Rough-vacuum line from a floor-standing pump up to a valve at a coater's chamber. Datum: the middle of its lower end, z up, y to the machine's rear.

- Lower end: a rubber hose of 27 mm bore slips 58 mm over it and is clamped.
- Upper end: at (-89.1, -351.1, 635), heading toward -x. A KF25 stub of 28 mm tube with a 24 mm bore is welded on.
- At z = 105, toward -y: a branch of 28 mm tube is saddled on and welded.
- At z = 177, midway between +x and +y: a gauge tube of 14 mm enters and is welded.
- Vacuum inside, 1 bar outside; the pump's air flow wants a smooth way.
- It stands in view behind the machine.
- One in each machine, 30 a year.

The line goes up, forward and sideways, so it needs two right-angle turns.

- **Shape:** one tube with two bends of 45 mm radius. Welded elbows would add four seams to leak-test and roughen the way.
- **Material:** 304L tube, 28 × 2 mm. Its 24 mm bore matches the stub's, and 28 mm fits tightly in the 27 mm hose.
- **Lengths:** straights of 590, 261 and 44 mm. With the two arcs the cut length is about 1,037 mm.
- **Branch hole:** 22 mm, a little under the branch's bore, so the saddle weld has a full edge to sit on.
- **Gauge hole:** 14.2 mm, for the 14 mm tube to drop in.
- **Order:** both holes are drilled in a jig after bending, which ties their directions to the bends.
- **Finish:** black paint outside only, since paint inside would give off gas.

CAD program (CadQuery, mm):

```python
"""Riser."""

import math
import cadquery as cq

WELD_GAP = 0.2
DECK_Z = 1050
CH_W = 356
CH_PLATE = 20
RING_H = 19
CH_AT = (228, 325, DECK_Z + RING_H + CH_PLATE)
CH_FRONT = -180  # the seal face
CH_BACK = CH_FRONT + CH_W
SMALL_PORTS = {"rough": (60, 51), "vent": (-90, 51), "switch": (-140, 130), "ion": (-100, 400), "convection": (100, 400)}
WEB = 3.9
KF_TUBE = 28
KF_STUB_L = 44
KF_ANGLE = 50
RISER_AT = (475, 950)
RISER_FOOT = 505
RISER_WALL = 2
RISER_R = 45
BRANCH_HOLE = 22
BACKING_Z = 610
FORE_GAUGE_AT = (45, 712)
SPUD_D = 14
SPUD_DROP = 30
ROUGH_AT = (CH_AT[0] + SMALL_PORTS["rough"][0], CH_AT[1] + CH_BACK + KF_STUB_L + WEB + KF_ANGLE, CH_AT[2] + SMALL_PORTS["rough"][1])
RISER_END = (ROUGH_AT[0] + KF_ANGLE + WEB + KF_STUB_L - RISER_AT[0], ROUGH_AT[1] - RISER_AT[1], ROUGH_AT[2] - RISER_FOOT)
RISER_PATH = ((0, 0, 0), (0, 0, RISER_END[2]), (0, *RISER_END[1:]), RISER_END)


def polar(r, degrees):
    return r * math.cos(math.radians(degrees)), r * math.sin(math.radians(degrees))


def bent_line(points, r):
    """Straights through the points, each inner corner rounded to r."""
    points = [cq.Vector(*p) for p in points]
    edges, last = [], points[0]
    for before, p, after in zip(points, points[1:], points[2:]):
        back, on = (before - p).normalized(), (after - p).normalized()
        half = back.getAngle(on) / 2
        first = p + back * (r / math.tan(half))
        middle = p + (back + on).normalized() * (r / math.sin(half) - r)
        end = p + on * (r / math.tan(half))
        edges += [cq.Edge.makeLine(last, first), cq.Edge.makeThreePointArc(first, middle, end)]
        last = end
    edges.append(cq.Edge.makeLine(last, points[-1]))
    return cq.Wire.assembleEdges(edges)


riser = (
    cq.Workplane("XY")
    .circle(KF_TUBE / 2)
    .circle(KF_TUBE / 2 - RISER_WALL)
    .sweep(bent_line(RISER_PATH, RISER_R))
)

branch_hole = (
    cq.Workplane("XZ", origin=(0, 0, BACKING_Z - RISER_FOOT))
    .circle(BRANCH_HOLE / 2)
    .extrude(KF_TUBE)
)

spud_plane = cq.Plane(
    origin=(0, 0, FORE_GAUGE_AT[1] - SPUD_DROP - RISER_FOOT),
    xDir=(0, 0, 1),
    normal=(*polar(1, FORE_GAUGE_AT[0]), 0),
)
spud_hole = cq.Workplane(spud_plane).circle((SPUD_D + WELD_GAP) / 2).extrude(KF_TUBE)

result = riser.cut(branch_hole).cut(spud_hole)
```
